The thigh of a small humanoid robot is two servos in sheet-metal mounts, one for the hip and one for the knee, with parallel output axes 76 mm apart. Something has to hold them as one stiff link. The mounts' side faces lie in one plane, 1.6 mm apart end to end; each is 54.4 mm long and has four M3 clearance holes, 34 mm apart along the thigh and 14 across it, the two groups centred 56 mm apart. Either servo can stall at 1.08 N m, which bends the link out of that plane. It works under a skirt, and six are needed a year.

Both mounts offer a flat face in the same plane, so the link can be a flat plate: 2 mm aluminium, laser cut, with no bend to get wrong. It measures 100 × 24 mm with 4 mm corners, which leaves 5 mm from the hole centres to each end and edge.

The plate works alone only between the two inner rows of screws, 22 mm apart. Its weakest section is across such a row: 24 - 2 × 3.4 = 17.2 mm wide. At stall the stress is 1,080 / (17.2 × 2² / 6) = 94 MPa, half of the sheet's yield of about 190 MPa. In 1 mm sheet it would be four times as much, and the plate would bend.

Behind each mount the mount's own side shares the load. There I cut a slot of 22 × 10 mm between the screws. The plate is symmetrical, so it fits either leg and either way up.

The part in FreeCAD (millimetres):

```python
"""Thigh plate. Joins the hip and knee holders."""

import FreeCAD as App
import Part
from FreeCAD import Vector

M3_CLEAR = 3.4
SERVO_OUT = 10  # output axis from the middle of the case
HORN_PCD = 14
T = 2
U_WIDTH = 25
HOLDER_X = SERVO_OUT + HORN_PCD / 2
THIGH = 76


def slot(x, length, width):
    """Slot along x, centred on (x, 0), with its overall length."""
    r = width / 2
    h = length / 2 - r
    edges = [
        Part.LineSegment(Vector(x - h, -r, 0), Vector(x + h, -r, 0)).toShape(),
        Part.Arc(Vector(x + h, -r, 0), Vector(x + h + r, 0, 0), Vector(x + h, r, 0)).toShape(),
        Part.LineSegment(Vector(x + h, r, 0), Vector(x - h, r, 0)).toShape(),
        Part.Arc(Vector(x - h, r, 0), Vector(x - h - r, 0, 0), Vector(x - h, -r, 0)).toShape(),
    ]
    return Part.Face(Part.Wire(edges)).extrude(Vector(0, 0, T))


length = THIGH + U_WIDTH - 1
width = U_WIDTH - 1
plate = Part.makeBox(length, width, T, Vector(-length / 2, -width / 2, 0))
corners = [e for e in plate.Edges if e.BoundBox.ZLength > T / 2]
plate = plate.makeFillet(4, corners)

cuts = []
for side in (-1, 1):
    x = side * (THIGH - 2 * SERVO_OUT) / 2
    cuts.append(slot(x, 22, 10))
    for dx in (-HOLDER_X, HOLDER_X):
        for y in (-HORN_PCD / 2, HORN_PCD / 2):
            cuts.append(Part.makeCylinder(M3_CLEAR / 2, T, Vector(x + dx, y, 0)))

result = plate.cut(cuts)
Part.show(result)
```
